A teaching robot's gripper has two sliding steel strips, and each needs a finger; that is 100 a year. The strip ends in a tongue 10 mm wide and 3.5 mm thick, with M3 clearance holes 4 and 10.5 mm above its lower edge. The gripper's case begins 15.5 mm above that edge. At the arm's lowest position the bench is 19.5 mm below it, and parts lying there must be gripped without touching the bench. The tongues' centres move from 41 mm apart to 21 mm, and the fingers must hold parts 15 to 25 mm wide. Grip is 30 N, at most 56 N. Learners will screw on jaws of their own and will sometimes have to replace a finger in a plain workshop.

Plain 10 mm square bar does nearly all of this. With tongues 41 and 21 mm apart, it leaves openings of 31 and 11 mm, so the wanted parts fit with room on both sides.

The finger reaches 17 mm below the tongue's edge, 2.5 mm short of the bench, and 14.5 mm above it, which makes 31.5 mm in all. A rebate 2.5 mm deep takes the tongue. The ledge at its foot meets the tongue's lower edge, so the finger can't twist round its two M3 screws.

At the lower screw, 56 N at the tip bends the remaining 7.5 x 10 mm with 56 × 21 = 1,180 N mm, or about 10 MPa. 6061 is ample and easy to cut.

Two M3 threads run across near the tip, 3.5 and 10.5 mm up, for the learners' jaws. A spare needs only a saw, a mill, a drill and a tap.

The part in FreeCAD (millimetres):

```python
"""Finger. Its tip lies at z = 0, 17 mm below the tongue's lower edge. The _Z heights count from the bench, with the arm 47 mm above its lowest position."""

import FreeCAD as App
import Part
from FreeCAD import Vector

AHEAD = Vector(1, 0, 0)
LEFT = Vector(0, 1, 0)


def corners(dx, dy, x=0, y=0):
    return [(x + i * dx, y + j * dy) for i in (-1, 1) for j in (-1, 1)]


GEAR_FLANGE = (32, 65, 6)
FRAME_X = GEAR_FLANGE[0] / 2
FINGER_CARRIAGE = (28.9, 20, 10, 2, corners(5, 7.5), 3)
CARRIAGE_X = FRAME_X - FINGER_CARRIAGE[2]
FINGER = 10
FINGER_Z = 49.5
FINGER_LENGTH = 31.5
FINGER_SCREW_Z, FINGER_PAD_Z, STRIP_Z, STRIP_T = (70.5, 77), (53, 60), 66.5, 3.5
STRIP_X = CARRIAGE_X - STRIP_T


def holes(places, way, d, depth):
    """Cutters that start at places and run against way."""
    return [Part.makeCylinder(d / 2, depth, place, -way) for place in places]


def block(x, y, z):
    """A box between (from, to) on each axis."""
    return Part.makeBox(x[1] - x[0], y[1] - y[0], z[1] - z[0], Vector(x[0], y[0], z[0]))


piece = block((-FINGER / 2, FINGER / 2), (-FINGER / 2, FINGER / 2), (0, FINGER_LENGTH))
piece = piece.cut(block((STRIP_X, FINGER), (-FINGER, FINGER), (STRIP_Z - FINGER_Z, FINGER_LENGTH)))  # rebate for the jaw strip
piece = piece.cut(holes([Vector(STRIP_X, 0, z - FINGER_Z) for z in FINGER_SCREW_Z], AHEAD, 3, FINGER))
piece = piece.cut(holes([Vector(0, FINGER / 2, z - FINGER_Z) for z in FINGER_PAD_Z], LEFT, 3, FINGER))  # M3, for the user's own jaws

result = piece.removeSplitter()
Part.show(result)
```
